Wanted: one pivot for three places in a lifting robot, the chassis hinge, that hinge's end stop and the lift's crank shafts, 2400 a year in all. It mounts in a 30 mm bore in a plate 8 or 10 mm thick, with four M6 threads on a 23 mm radius. Shims of 0.5 to 4 mm, normally 2, go between it and the plate's outer face. On the far side it carries a spherical plain bearing of 25 mm bore and 20 mm width, whose middle lies 26 mm from that outer face. The bearing's inner ring must be located endwise. At the end stop, without a shim, it instead strikes rings that lie 20 to 34 mm from the mounting face. The worst radial load is 13 kN at the bearing's middle, when the lift drive peaks.

One flanged pin serves all three places. I turn it from 42CrMo4, induction harden the journal, and grind journal and seat. The 60 mm flange, 6 thick, takes the four screws. The seat is 29.95 in diameter and 18 long, so it passes through plate and shim, and its end forms the shoulder for the bearing's inner ring. The journal is 24.95 and 21 long, 1 more than the ring. At the end stop it spans 18 to 39 mm from the face, and so covers both rings.

Relief grooves let the grinding wheel run out at both shoulders. The one at the journal leaves 23 mm: 13 kN × 9 mm gives 117 N m, or about 99 MPa. The one under the flange leaves 28 mm and is the weakest section. The seat has play in its bore, so the flange may have to hold the pin alone: 13 kN × 27 mm gives up to 351 N m, or about 164 MPa. Quenched and tempered, 42CrMo4 of this size yields at 650 MPa, so it holds. Chamfered ends help the pin into bore and bearing.

The part in build123d (millimetres):

```python
"""Pivot pin. Chassis hinge, hinge stop and crank shaft journal; its shoulder bears on the bearing's inner ring.
The flange's mounting face is at z = 0 and the pin points to -z; the plate's outer face lies a shim's thickness below z = 0."""

from build123d import *

RUNNING = 0.05
RELIEF = 2
CLEAR = {3: 3.4, 4: 4.5, 5: 5.5, 6: 6.6, 8: 9, 10: 11, 16: 17.5}
GE25 = dict(bore=25, outer=42, inner_w=20, outer_w=16, ball=35.5)
PIVOT_D, PIVOT_SEAT_L, PIVOT_FLANGE_D, PIVOT_FLANGE_T, PIVOT_BOLT_R = 30, 18, 60, 6, 23
PIVOT_L = PIVOT_SEAT_L + GE25["inner_w"] + 1


def section(points, *reliefs):
    """Half section (radius, height) of a round piece; a ground one has relief grooves about the points given."""
    with BuildSketch(Plane.XZ, mode=Mode.PRIVATE) as sketch:
        Polygon(*points, align=None)
        if reliefs:
            holes(reliefs, RELIEF)
    return sketch.sketch


def holes(points, diameter):
    """Round holes in the sketch at hand."""
    with Locations(*points):
        Circle(diameter / 2, mode=Mode.SUBTRACT)


journal, seat, flange = (GE25["bore"] - RUNNING) / 2, (PIVOT_D - RUNNING) / 2, PIVOT_FLANGE_D / 2
with BuildPart() as part:
    revolve(section([(0, PIVOT_FLANGE_T), (flange - 0.5, PIVOT_FLANGE_T), (flange, PIVOT_FLANGE_T - 0.5), (flange, 0), (seat, 0), (seat, 0.5 - PIVOT_SEAT_L), (seat - 0.5, -PIVOT_SEAT_L),
                     (journal, -PIVOT_SEAT_L), (journal, 1 - PIVOT_L), (journal - 1, -PIVOT_L), (0, -PIVOT_L)], (seat, -RELIEF / 2), (journal, -PIVOT_SEAT_L - RELIEF / 2)), Axis.Z)
    with PolarLocations(PIVOT_BOLT_R, 4, 45):
        Hole(CLEAR[6] / 2)

result = part.part
```
